A prosthetic finger has a flat aluminium core that needs a soft, grippy outside under a glove. The core is 6 mm thick at its root and 8 mm from 21.5 mm beyond the pivot onward. Its tip ends in a flat, 1.5 mm short of the plane where the thumb's pad meets it, and pinches with 45 N. The root turns on a pin; within 6.5 mm of the pivot its outer face must stay bare, as a plate lies 1.6 mm away. On the inner face a gear segment, which moves with the finger, lies against the root and ends short of where the core thickens. From the pivot, with x along the hand and y away from the thumb, a screw head 5 mm wide and 2.1 mm high sits on the outer face at (12.5, -7.5) and must stay reachable. 600 fingers a year get one.

Silicone is soft, grips well and can be moulded directly onto the core, which then holds it without a separate fixing. The core must be primed for silicone first: silicone does not bond to aluminium by itself, and at the root, where the inner face is bare, the sleeve does not reach all the way round and could peel.

The sleeve is 11 mm thick over most of its length. That puts 1.5 mm on each face of the blade and 2.5 mm on the outside of the thinner root. The tip narrows to 9.5 mm. Rounded sections joined by straight lines follow the finger's bends.

The pad is flat and only about 1.45 mm thick, with the core's flat behind it, so the pinch presses on metal through a thin cushion and the object does not roll away.

Everything within 7 mm of the pivot is left bare. The inner face of the root stays free as well, so that the gear segment can lie against it. Round the screw a boss stands 3 mm above the root, 0.9 mm higher than the head, with a 7.4 mm well for the driver.

The part in build123d (millimetres):

```python
"""Front finger sleeve."""

import math
from build123d import *

HAND_M, HAND_WHEEL_TEETH, HAND_PINION_TEETH = 0.5, 50, 14
SECTOR_M, SECTOR_TEETH, SECTOR_PINION_TEETH, SECTOR_ANGLE = 0.7, 61, 12, 44.5
HAND_MOTOR_X = 15.5
AXLE_X = HAND_MOTOR_X + HAND_M * (HAND_WHEEL_TEETH + HAND_PINION_TEETH) / 2
SECTOR_REACH = SECTOR_M * (SECTOR_TEETH + SECTOR_PINION_TEETH) / 2
FINGER_AT = (AXLE_X + SECTOR_REACH * math.cos(math.radians(SECTOR_ANGLE)), SECTOR_REACH * math.sin(math.radians(SECTOR_ANGLE)))
CRANK = (12.5, -7.5)
FINGER_T = 6
ROOT_R = 6.5
BLADE = 1  # a digit stands out beyond each face of its root, so that thumb and fingers oppose with metal
FINGER_STEP = (21.5, -20)
PINCH_AT, PINCH_ANGLE, PAD_T, PAD_GAP = (109, -36.4), -32, 1.5, 0.05  # the flat pads meet square to their way
FINGER_SLEEVE = [((4.8, 6.1), (1.3, -11.4), 11), ((42, -8), (35.5, -22), 11), ((60.3, -30), (52, -38), 11), ((66.2, -52.8), (58.3, -52.8), 11), ((65.2, -56.8), (60, -56.8), 9.5)]
SLEEVE_ROUND = 0.34
CROSS_BOSS_D = 11
CROSS_BOSS_H = 0.5
CROSS_WELL_D = 7.4
UP = (Align.CENTER, Align.CENTER, Align.MIN)


def polar(r, angle, centre=(0, 0)):
    return (centre[0] + r * math.cos(math.radians(angle)), centre[1] + r * math.sin(math.radians(angle)))


def outline(circles, z=0):
    """The face inside a line drawn anticlockwise round circles (x, y, r); a negative r is a hollow."""
    pairs = list(zip(circles, circles[1:] + circles[:1]))
    normals = [math.degrees(math.atan2(b[1] - a[1], b[0] - a[0]) - math.acos((a[2] - b[2]) / math.dist(a[:2], b[:2]))) for a, b in pairs]
    with BuildSketch(Plane.XY.offset(z)) as face:
        with BuildLine():
            for k, (a, b) in enumerate(pairs):
                before, after = normals[k - 1], normals[k]
                turn = (after - before) % 360 - (360 if a[2] < 0 else 0)
                ThreePointArc(polar(a[2], before, a), polar(a[2], before + turn / 2, a), polar(a[2], after, a))
                Line(polar(a[2], after, a), polar(b[2], after, b))
        make_face()
    return face.sketch


def on_pad(pivot, along, off):
    """A place on the line in which the pads meet, or off it toward the fingers, from a digit's pivot."""
    return polar(off, PINCH_ANGLE + 90, polar(along, PINCH_ANGLE, (PINCH_AT[0] - pivot[0], PINCH_AT[1] - pivot[1])))


def core_tip(pivot, side):
    """The two corners of the flat that backs a digit's pad; side is +1 for a finger and -1 for the thumb."""
    return [(*on_pad(pivot, along, side * (PAD_T + 0.8)), 0.8) for along in (0.6, 3)[::side]]


def digit_blank(plan, thickness, step):
    """A digit cut from plate, with both faces of its root milled down."""
    with BuildPart() as blank:
        extrude(Pos(0, 0, -BLADE) * plan, thickness + 2 * BLADE)
        with Locations(*[Rot(0, 0, step[1]) * Pos(step[0] - 30, 0, z) for z in (-BLADE, thickness + BLADE)]):
            Box(60, 60, 2 * BLADE, mode=Mode.SUBTRACT)
    return blank.part


def finger_plan():
    return outline([(0, 0, ROOT_R), (3, -6.4, 3), (34.6, -23.5, -4), (50.5, -39.3, -4), *core_tip(FINGER_AT, 1), (54.1, -32.5, 4), (37.5, -14.3, 4.5), (10, 7, -5)])


def sleeve_body(stations, pivot, side):
    """A digit's outside: rounded sections at its root, knuckles and tip, joined by straight lines, and its flat pad."""
    with BuildPart() as body:
        for outer, inner, thick in stations:
            across, middle = Vector(*outer) - Vector(*inner), (Vector(*outer) + Vector(*inner)) / 2
            with BuildSketch(Plane(middle, across, across.cross(Vector(0, 0, 1)))):
                RectangleRounded(across.length, thick, SLEEVE_ROUND * min(across.length, thick))
        loft(ruled=True)
        with Locations(Pos(*on_pad(pivot, 2, side * (PAD_GAP - 4))) * Rot(0, 0, PINCH_ANGLE)):
            Box(14, 8, 20, mode=Mode.SUBTRACT)
    return body.part


side = 1

outward = Pos(*CRANK, side * FINGER_T / 2) * Rot(90 - side * 90, 0, 0)
with BuildPart() as sleeve:
    add(sleeve_body(FINGER_SLEEVE, FINGER_AT, 1))
    with Locations(outward):  # boss round the cross screw
        Cone(CROSS_BOSS_D / 2 + 0.6, CROSS_BOSS_D / 2 - 0.6, (FINGER_SLEEVE[0][2] - FINGER_T) / 2 + CROSS_BOSS_H, align=UP)
        Cylinder(CROSS_WELL_D / 2, 5, align=UP, mode=Mode.SUBTRACT)
    Cylinder(ROOT_R + 0.5, 20, mode=Mode.SUBTRACT)
    with Locations(Rot(0, 0, FINGER_STEP[1]) * Pos(FINGER_STEP[0] - 16, 0, -side * (FINGER_T / 2 + 2.5))):
        Box(30, 40, 5, mode=Mode.SUBTRACT)  # room for the gear segment on the inner face
    add(Pos(0, 0, -FINGER_T / 2) * digit_blank(finger_plan(), FINGER_T, FINGER_STEP), mode=Mode.SUBTRACT)

result = sleeve.part
```
